Four flat copper rings are stacked at the rear of a servo motor's stator and carry the star point and the three phases of a 400 V supply. Something must hold each pair apart by 1.5 mm while the coil ends are soldered to the rings, and stay there when the stack is potted. The rings run from 86.5 to 97 mm diameter about the motor's axis, with soldering tabs reaching outward beyond that. The trough that holds them has an inner wall of 86 mm diameter at its floor, drafted to 85.6 mm at its mouth; phase leads pass along the stack from a radius of 51.9 mm outward, and the coil ends further out. Solder melts at about 235 °C close by, and service is at up to 155 °C. Three go into each motor, 1,200 a year.

Glass-filled PPS keeps its shape beside a soldering iron, where common plastics would soften and let two rings touch. The part is a plain ring 1.5 mm thick, and that thickness alone sets the spacing.

Its bore is 86.5 mm, equal to that of the copper, so it drops over the trough's inner wall and centres itself to within about 0.35 mm. The outside is 101 mm. That is 2 mm beyond the copper between its tabs, which lengthens the path over the edge, and still 1.4 mm short of the phase leads. Between the tabs further out, the potting resin insulates.

I give it no pegs or notches. It can lie at any angle and either way up, so it cannot be fitted wrongly. A simple two-part mould makes it, and all three places use the same piece.

CAD program (FreeCAD, mm):

```python
"""Ring insulator."""

import FreeCAD as App
import Part
from FreeCAD import Vector

BUS_BORE = 86.5
INSULATOR_D, INSULATOR_T = 101, 1.5


def ring(outside, inside, z0, z1):
    base = Vector(0, 0, z0)
    outer = Part.makeCylinder(outside / 2, z1 - z0, base)
    return outer.cut(Part.makeCylinder(inside / 2, z1 - z0, base))


insulator = ring(INSULATOR_D, BUS_BORE, 0, INSULATOR_T)

result = insulator
Part.show(result)
```
